- Connects a spur gear to the output shaft of a toy gearbox and lets it slip when a child holds the output.
- It must carry 32 mN m, slip at about 49 mN m in both directions, and recover every time.
- Datum: its front end, which sits at a shoulder of the shaft; distances to the rear, in mm.
- Shaft end: steel, 1.8 across, with a knurl that rises to 2.0; it reaches 3.0.
- Gear, in ABS: bore 4.1, web from 0.9 to 1.9, then an open pocket to 3.6. The pocket's radius is 6.75, with 12 notches 0.35 deep, flanks at 35 degrees and a round floor of 0.6 radius.
- The gear rides on this part and needs 0.3 of free room behind its web.
- Greased, indoors; it may sit in a box for years before use. One per gearbox, 30,000 a year.

Years in a box rule out a preloaded spring, because plastic under constant strain relaxes. Here two pawls lie unstrained in opposite notches and bend under torque: at 32 mN m with 32 / 49 = 65% of the force at which they slip, and fully while slipping. A stop in mid-slip can leave them bent between two notches, so the gearbox must go into its box with both pawls in notches.

Each pawl sits in the middle of a closed bow. A bow held at both ends acts alike both ways; a single arm would wedge in one direction and lift in the other. At 49 mN m each pawl carries 49 / (2 × 7) = 3.5 N. The bows are 0.8 mm thick and 1.6 mm wide, with a 1.4 mm slot behind, which leaves room for the 0.35 mm lift. The slip torque follows the grease and the notch depth, so it has to be tested.

A 4.0 mm barrel carries the gear. The bows start at 2.2 mm, 0.3 mm behind the web. The bore is 1.74 mm and ends in a 0.8 mm floor, so the hub is pressed on until it stops.

Acetal is springy and slides well. The part is injection moulded from its flat rear face.

CAD program (OpenSCAD, mm):

```openscad
// Clutch hub. Two closed bows whose pawls lie unstrained in the output gear's notches; on a jam they click past, at 49 mN m when greased.
//
// Each pawl sits in the middle of its bow, so the driving force neither wedges nor lifts it, and it slips alike both ways.

$fn = 96;

CORNER = 0.5;
PRESS = 0.06;  // on the diameter of a bore that grips, in nylon and acetal
KNURL = 0.2;  // on the diameter: how far a knurl's crests rise over the seat as drawn, and cut into the hub
LEAD_IN = 0.3;
SOCKET_FLOOR = 0.8;  // the hub is pressed on until the shaft's end meets this
SHAFT_D = 2.0;
OUTPUT_X = 11.2;
OUTPUT_WEB = 1.0;
OUTPUT_FLOAT = [0.2, 0.3];  // the gear's free room before and behind its web
POCKET_R = 6.75;
NOTCH_DEPTH = 0.35;
PAWL_R = 0.6;
CLUTCH_X = 10.3;
CLUTCH_D = 4.0;
SPOKE = 1.4;
BOW_R = 5.0;  // the slot's mid-line
BOW_THICKNESS = 0.8;
BOW_SLOT = 1.4;
BOW_WIDTH = 1.6;
BOW_SPAN = 67;  // degrees to each side of the pawl
BOW_Z = OUTPUT_X + OUTPUT_WEB + OUTPUT_FLOAT[1] - CLUTCH_X;
CLUTCH_LENGTH = BOW_Z + BOW_WIDTH;
END_D = SHAFT_D - KNURL;
CHAMFER = 0.2;
eps = 0.01;

function arc(centre, r, from, to) =
    let (n = ceil($fn * abs(to - from) / 360))
    [for (i = [0:n])
        let (a = from + (to - from) * i / n)
        centre + r * [cos(a), sin(a)]];

// A slot of the given width along the bow's mid-line, with round ends
module slot_arc(width) {
    end = BOW_R * [cos(BOW_SPAN), sin(BOW_SPAN)];
    polygon(concat(
        arc([0, 0], BOW_R + width / 2, -BOW_SPAN, BOW_SPAN),
        arc(end, width / 2, BOW_SPAN, BOW_SPAN + 180),
        arc([0, 0], BOW_R - width / 2, BOW_SPAN, -BOW_SPAN),
        arc([end[0], -end[1]], width / 2, 180 - BOW_SPAN, 360 - BOW_SPAN)
    ));
}

// One bow with its pawl and spoke, the inner corners rounded
module bow() {
    difference() {
        offset(r = -CORNER) offset(delta = CORNER) {
            slot_arc(BOW_SLOT + 2 * BOW_THICKNESS);
            translate([POCKET_R + NOTCH_DEPTH - PAWL_R, 0])
                circle(PAWL_R - 0.01);
            translate([0, -SPOKE / 2])
                square([BOW_R, SPOKE]);
            circle(d = CLUTCH_D);
        }
        slot_arc(BOW_SLOT);
    }
}

module socket() {
    sink_r = END_D / 2 + LEAD_IN;
    translate([0, 0, -eps]) {
        cylinder(d = END_D - PRESS, h = CLUTCH_LENGTH - SOCKET_FLOOR + eps);
        cylinder(r1 = sink_r + eps, r2 = 0, h = sink_r + eps);
    }
}

difference() {
    union() {
        // runs a little way into the bows
        rotate_extrude()
            polygon([
                [0, 0],
                [CLUTCH_D / 2 - CHAMFER, 0],
                [CLUTCH_D / 2, CHAMFER],
                [CLUTCH_D / 2, BOW_Z + eps],
                [0, BOW_Z + eps]
            ]);
        translate([0, 0, BOW_Z])
            linear_extrude(BOW_WIDTH)
                for (a = [0, 180])
                    rotate(a) bow();
    }
    socket();
}
```
